This block joins a folding arm to a drone's hull at both left corners, inverted at the rear. Datum: middle of the arm's root; x outward, z up; mm.

- Hinge: upright 6 pin (8 above z 9.4) at (15.5, −21.7), 130° swing; knuckle 18.8 high; arm face 30 x 31 at x 15.6.
- Latch: arm's tongue spans y 4.2 to 15, z −10.3 to −5.7, from x 3. A sprung 4 pin drops at (9.3, 9) from an M8 x 1 seat, 21 deep.
- Side panel: 7.5 away, normal 40° toward −y; M3 at (−8.1, −21.3), z 4, −20, −36.
- End plates: 11.5 away, normal 50° toward +y; M3 at (−2.6, 17.2), z 10, −10, −30, and (−4.7, 19), z 0, −20, −38.
- Posts: M3 at (−6, 1), (−7.5, −12), z 15.5 and −42.5.
- Cable guard: 9.5, along x at y −3.
- Sensors: two, 3 x 22, along x. One faces the latch pin's collar from x 5.7, at y 9, z −1; one faces the arm from x 15.45, at y 0, z −11.
- Set screw: M3 x 5, along y at x 15.5, z −12.45, outer end at y −29.2; it keeps the hinge pin from turning.
- Load: 62 N lift, 430 beyond the arm face.
- Outdoors; 300 yearly.

The arm's lift puts 62 x 0.43 = 26.6 N·m across an upright pin, so I want two stiff lugs as far apart as the arm's 31 mm height allows. Around an 18.8 mm knuckle that leaves lugs of about 6 mm, 25 mm between centres. Each takes 1.06 kN, under 40 MPa where the pin bears, which 6061 carries easily.

The block is milled from solid, from seven directions, because hinge, latch, cable way and hull faces must agree with each other. Inside corners have radii that a cutter can leave. Beside the lugs, two horns give the folded arm a flat stop 16 mm from the pin.

The tongue enters a 5 mm slot with 0.2 mm free above and below. The latch's bore, spring chamber and M8 thread stand over it on one axis. The cable way is 12.5 mm, which leaves room for a liner round the guard. The trunk runs the full 58 mm between the posts, so the hull screws spread the moment, and a pocket 12 mm deep lightens it.

The part in CadQuery (millimetres):

```python
"""Left root block."""

import math
import cadquery as cq

ARM_ANGLE = 40  # from the beam
ROOT_X, ROOT_Y = 63.5, 108  # middle of the face that each arm leaves
PITCH = {2.5: 0.45, 3: 0.5, 4: 0.7, 5: 0.8, 6: 1, 8: 1, 10: 0.75}
CLEAR = {3: 3.4, 4: 4.5, 6: 6.6, 10: 10.5}
TAPPED = 7
LEAD_IN = 0.4  # chamfer at the mouths of seats and cable ways
HALF = 73
PANEL = 2
BLOCK_W, BLOCK_H, BLOCK_TALL, STUB = 30, 31, 58, 15.5
BLOCK_BACK, BLOCK_SIDE_Y, BLOCK_END_X = 15, 81, 44
END_SCREW_X, END_SCREWS = 50.5, (10, -10, -30)
SIDE_SCREW_Y, SIDE_SCREWS = 86.5, (4, -20, -36)
POSTS = [(-6, -1), (-7.5, 12)]
TIE_SCREW_X = 47.7
TIE_SCREWS = (0, -20, -38)
HINGE, PIN_D, PIN_HEAD_D, LUG_R, FORK, STOP_FLAT, FOLD = (STUB, 21.7), 6, 8, 6.6, 19, 16, 130
KNUCKLE = 16.4
BUSH_FLANGE = 1.2
WAY_Y = 3
WAY_D = 12.5
LOCK_SENSOR, SENSING_GAP = (3, 22), 0.3  # it sees the lock pin's collar only while the pin is home
ARM_SENSED = (0, -11)
LOCK_AT = (9.3, -9)
SLOT_TOP = -5.5
SLOT = 5
TONGUE_Y = -4.2
PLAY, SLOT_FLOOR, POCKET_AT, POCKET = 0.1, TONGUE_Y + 0.5, (2, -20), (22, 15, 12)
FORK_R = 4.1
SIDE_TAPPED = 12
SET_SCREW = 5
SET_FLAT_R = 2.5
LOCK_D = 4
LOCK_GUIDE = 3.5
LOCK_DEEP = 21
LOCK_THREAD = 8
LOCK_COLLAR = 2
COLLAR_R = 3.3
LOCK_BUSH = 5.5
STOP_ANGLE = FOLD - math.degrees(PLAY / STOP_FLAT)  # the stop face leads by the hinge's play
SENSED = (LOCK_AT[1], SLOT_TOP + LOCK_GUIDE + LOCK_COLLAR / 2)
SENSOR_FACE = LOCK_AT[0] - COLLAR_R - SENSING_GAP
FLANGE_Z = KNUCKLE / 2 + BUSH_FLANGE
FORK_Z = FORK / 2 - FLANGE_Z  # the knuckle lies on the far lug, and is clear of the near one
SET_HOLE = (HINGE[0], HINGE[1] + SET_FLAT_R + SET_SCREW, -(FLANGE_Z + BLOCK_H / 2) / 2)  # the set screw's top, midway in the far lug
BLOCK_FOOT = BLOCK_H / 2 - BLOCK_TALL
COS, SIN = math.cos(math.radians(ARM_ANGLE)), math.sin(math.radians(ARM_ANGLE))
END_Y = ROOT_Y + BLOCK_W / 2 * COS
UP, DOWN, AFT, FORE, RIGHT, LEFT = (0, 0, 1), (0, 0, -1), (0, 1, 0), (0, -1, 0), (1, 0, 0), (-1, 0, 0)


def polar(r, angle, about=(0, 0)):
    return about[0] + r * math.cos(math.radians(angle)), about[1] + r * math.sin(math.radians(angle))


def level(points, z):
    return [(x, y, z) for x, y in points]


def round_corners(body, corners, z):
    """Fillet upright edges, each given as x, y and radius; z is their mid-height."""
    for x, y, radius in corners:
        body = body.edges(cq.selectors.NearestToPointSelector((x, y, z))).fillet(radius)
    return body


def bore(body, points, way, d, depth):
    for p in points:
        body = body.cut(cq.Workplane(cq.Plane(origin=p, normal=way)).circle(d / 2).extrude(depth))
    return body


def lead_in(body, points, way, d):
    for p in points:
        body = body.cut(cq.Solid.makeCone(d / 2 + LEAD_IN, d / 2 - LEAD_IN, 2 * LEAD_IN, cq.Vector(*p), cq.Vector(*way)))
    return body


def tapped(body, points, way, d, depth):
    """A blind thread, with the tap drill run on beyond it."""
    body = bore(body, points, way, d, depth)
    return bore(body, points, way, d - PITCH[d], depth + 3 * PITCH[d])


def in_block(x, y):
    """A point of the hull's front right corner, in the root block's frame."""
    dx, dy = x - ROOT_X, y + ROOT_Y
    return dx * COS - dy * SIN, dx * SIN + dy * COS


SIDE_WAY, END_WAY = (-COS, -SIN, 0), (-SIN, COS, 0)
SIDE_HOLES = [(*in_block(HALF - PANEL, -SIDE_SCREW_Y), z) for z in SIDE_SCREWS]
END_HOLES = [(*in_block(END_SCREW_X, -END_Y), z) for z in END_SCREWS]
TIE_HOLES = [(*in_block(TIE_SCREW_X, -END_Y), z) for z in TIE_SCREWS]


def lock_seat(body, x, y, z):
    """In a part: guide, spring chamber and M8 x 1 thread of a lock pin."""
    body = bore(body, [(x, y, z)], UP, LOCK_D, LOCK_GUIDE)
    body = bore(body, [(x, y, z + LOCK_DEEP)], DOWN, LOCK_THREAD - PITCH[LOCK_THREAD], LOCK_DEEP - LOCK_GUIDE)
    return bore(body, [(x, y, z + LOCK_DEEP)], DOWN, LOCK_THREAD, LOCK_BUSH + 2)


def make_right_root_block():
    side, back = in_block(HALF - PANEL, -BLOCK_SIDE_Y), in_block(BLOCK_END_X, -END_Y)
    trunk = [side + (1,), (-BLOCK_BACK, side[1] - (side[0] + BLOCK_BACK) * SIN / COS, 1), (-BLOCK_BACK, back[1] + (back[0] + BLOCK_BACK) * COS / SIN, 2), back + (1,)]
    root = ((HALF - PANEL - ROOT_X - BLOCK_W / 2 * SIN) / COS, BLOCK_W / 2, 5.8)
    touch = polar(LUG_R, STOP_ANGLE - 90, HINGE)
    stop = polar(STOP_FLAT, STOP_ANGLE, touch)
    horn = polar(4, STOP_ANGLE + 90, stop)

    part = (
        cq.Workplane("XY", origin=(0, 0, BLOCK_FOOT))
        .polyline([(0, -BLOCK_W / 2), (0, BLOCK_W / 2)] + [p[:2] for p in (root, *trunk)])
        .close()
        .extrude(BLOCK_TALL)
    )
    part = round_corners(part, [root, *trunk], BLOCK_FOOT + BLOCK_TALL / 2)

    # stub, with the hinge lugs and the horns on which the folded socket lies flat
    stub = (
        cq.Workplane("XY", origin=(0, 0, -BLOCK_H / 2))
        .moveTo(-4 * COS, -BLOCK_W / 2 - 4 * SIN)
        .lineTo(0, -BLOCK_W / 2)
        .lineTo(STUB, -BLOCK_W / 2)
        .lineTo(STUB, HINGE[1] - LUG_R)
        .threePointArc(polar(LUG_R, STOP_ANGLE / 2 - 90, HINGE), touch)
        .lineTo(*stop)
        .lineTo(*horn)
        .lineTo(9.5, 25.5)
        .lineTo(3.3, BLOCK_W / 2)
        .lineTo(-0.5, BLOCK_W / 2)
        .close()
        .extrude(BLOCK_H)
    )
    stub = round_corners(stub, [(0, -BLOCK_W / 2, 5.8), (*horn, 1), (9.5, 25.5, 5.8), (3.3, BLOCK_W / 2, 5.8)], 0)
    part = part.union(stub)

    fork = (
        cq.Workplane("XY", origin=(2 * STUB, BLOCK_W / 2, FORK_Z))
        .box(4 * STUB, 2 * STUB, FORK, centered=(True, False, True))
        .edges("|Y")
        .fillet(FORK_R)
    )
    slot = (
        cq.Workplane("XZ", origin=(STUB, SLOT_FLOOR, SLOT_TOP - SLOT / 2))
        .slot2D(2 * STUB - 1, SLOT)
        .extrude(BLOCK_W / 2)
    )
    # lightening pocket
    pocket = (
        cq.Workplane("XY", origin=(-BLOCK_BACK, *POCKET_AT))
        .box(POCKET[2], POCKET[1], POCKET[0], centered=(False, True, True))
        .edges("|X")
        .fillet(5)
    )
    part = part.cut(fork).cut(slot).cut(pocket)

    part = bore(part, [(STUB, WAY_Y, 0)], LEFT, WAY_D, STUB + BLOCK_BACK)
    part = bore(part, [(*HINGE, BLOCK_H / 2)], DOWN, PIN_D, BLOCK_H)
    part = bore(part, [(*HINGE, BLOCK_H / 2)], DOWN, PIN_HEAD_D, BLOCK_H / 2)
    part = lead_in(part, [(*HINGE, BLOCK_H / 2)], DOWN, PIN_HEAD_D)
    part = bore(part, [SET_HOLE], AFT, CLEAR[3], STOP_FLAT)  # spot face that sinks the set screw under the stop face
    part = bore(part, [SET_HOLE], FORE, 3, SET_SCREW)
    part = lead_in(part, [(-BLOCK_BACK, WAY_Y, 0)], RIGHT, WAY_D)
    part = lock_seat(part, *LOCK_AT, SLOT_TOP)
    part = bore(part, [(-BLOCK_BACK, *SENSED)], RIGHT, LOCK_SENSOR[0] + PLAY, BLOCK_BACK + SENSOR_FACE + 0.5)
    part = bore(part, [(-BLOCK_BACK, *ARM_SENSED)], RIGHT, LOCK_SENSOR[0] + PLAY, BLOCK_BACK + STUB)
    part = tapped(part, level(POSTS, BLOCK_H / 2), DOWN, 3, TAPPED)
    part = tapped(part, level(POSTS, BLOCK_FOOT), UP, 3, TAPPED)
    part = tapped(part, END_HOLES + TIE_HOLES, END_WAY, 3, TAPPED)
    return bore(part, SIDE_HOLES, SIDE_WAY, 3, SIDE_TAPPED)


def make_left_root_block():
    return make_right_root_block().mirror("XZ")


result = make_left_root_block()
```
